- Fixes a disc magnet, 4 × 1.5 mm, to the end of a servo's output shaft, so that a Hall chip below can read the angle.
- From the shaft's end, z = 0, up: the shaft is 1.995 mm across, with a 0.3 mm chamfer at its end. It turns in a 5.1 mm hole from z = 1.0 to 2.6, and a bearing begins at z = 2.6.
- The magnet's upper face rests on the shaft's end. The circuit board's face is at z = -3.9 and carries the chip.
- The magnet should sit within 0.1 mm of the shaft's axis, and the part that holds it may not disturb its field.
- It swings 65° each way and carries no load.
- It is fitted from below, before the board, at any angle. Number a year: 5,000.

The field rules out steel, so the holder is aluminium 6061. Its task is to make two diameters concentric: the 2.02 mm bore for the shaft and the 4.05 mm cup for the magnet. Both are turned from one end of the rod in one chucking. With the play of both fits, the magnet can sit 0.04 mm off the axis at nominal sizes.

The hub reaches 2 mm up the shaft, grips the 1.7 mm above its chamfer and stops 0.6 mm short of the bearing, so glue isn't pushed into it. The cup is 1.5 mm deep, as deep as the magnet, which lies flush and leaves 2.4 mm to the board for the chip and its air gap.

An outside diameter of 4.8 mm leaves a 0.375 mm wall round the magnet and 0.15 mm to the surrounding hole. The cup's mouth has a 0.1 mm chamfer to lead the magnet in.

The part in build123d (millimetres):

```python
"""Magnet holder. It centres the magnet on the shaft's end. Origin: the floor of its cup"""

from build123d import *

EDGE = 0.1
HOLDER_D, HOLDER_HUB, HOLDER_CUP, HOLDER_BORE, HOLDER_POCKET = 4.8, 2, 1.5, 2.02, 4.05
UNDER = (Align.CENTER, Align.CENTER, Align.MAX)

with BuildPart() as holder:
    with Locations((0, 0, HOLDER_HUB)):
        Cylinder(HOLDER_D / 2, HOLDER_HUB + HOLDER_CUP, align=UNDER)
    Hole(HOLDER_BORE / 2)
    Cylinder(HOLDER_POCKET / 2, HOLDER_CUP, align=UNDER, mode=Mode.SUBTRACT)
    chamfer(holder.faces().sort_by(Axis.Z)[0].inner_wires()[0].edges(), EDGE)

result = holder.part
```
